The lab's exhaust draws mist out of the saw's wet chamber through a round port in the rear wall. On the dry side of this wall we need a connection for the exhaust hose, 120 a year.

Datum is the wall's dry face and the port's axis, which is level. The wall is 1.5 mm stainless sheet and the port is 60 mm across. The hose has a bore of 62.6 mm and an outside diameter of 66 mm, stretches onto a 63 mm end and is held by a clip 9 mm wide. A gutter is welded to the wall above the port. Its underside is 35 mm above the axis and it stands out 14 mm, so the clip has to go behind it.

Expect about 2 m³/min of wet air with fine silicon in it; this flow is an estimate, still to be tested. The joint must not let water drip onto the machine bed below.

Mist condenses here, so the connection is welded on all round and made of 304 like the wall. It is a tube of 63 × 1.5 mm, sawn square to 40 mm and passivated after welding. It must be welded on before the gutter, which leaves only 35 − 31.5 = 3.5 mm above the tube, too little for a torch.

The tube butts against the wall instead of passing through it. Its 60 mm bore matches the port, so there is no ledge inside to collect slurry.

The hose needs a 63 mm end. The hose's wall is (66 − 62.6) / 2 = 1.7 mm, so with the hose on, the radius is 31.5 + 1.7 = 33.2 mm, which passes 1.8 mm under the gutter. The gutter covers the first 14 mm of the tube; the other 26 mm take the 9 mm clip in the open.

At the estimated 2 m³/min the air moves at 2 / 60 / (π × 0.03²) = 12 m/s.

CAD program (OpenSCAD, mm):

```openscad
// Mist spigot. z is the port's axis, level in the saw; z = 0 is the wall's dry face, and the tube runs away from it.

$fn = 192;

EXHAUST_D = 63;

d = EXHAUST_D;
bore = EXHAUST_D - 3;
ends = [0, 40];
eps = 0.01;

module sleeve(outside, inside, ends) {
    height = ends[1] - ends[0];
    translate([0, 0, ends[0]])
        difference() {
            cylinder(d = outside, h = height);
            translate([0, 0, -eps])
                cylinder(d = inside, h = height + 2 * eps);
        }
}

sleeve(d, bore, ends);
```
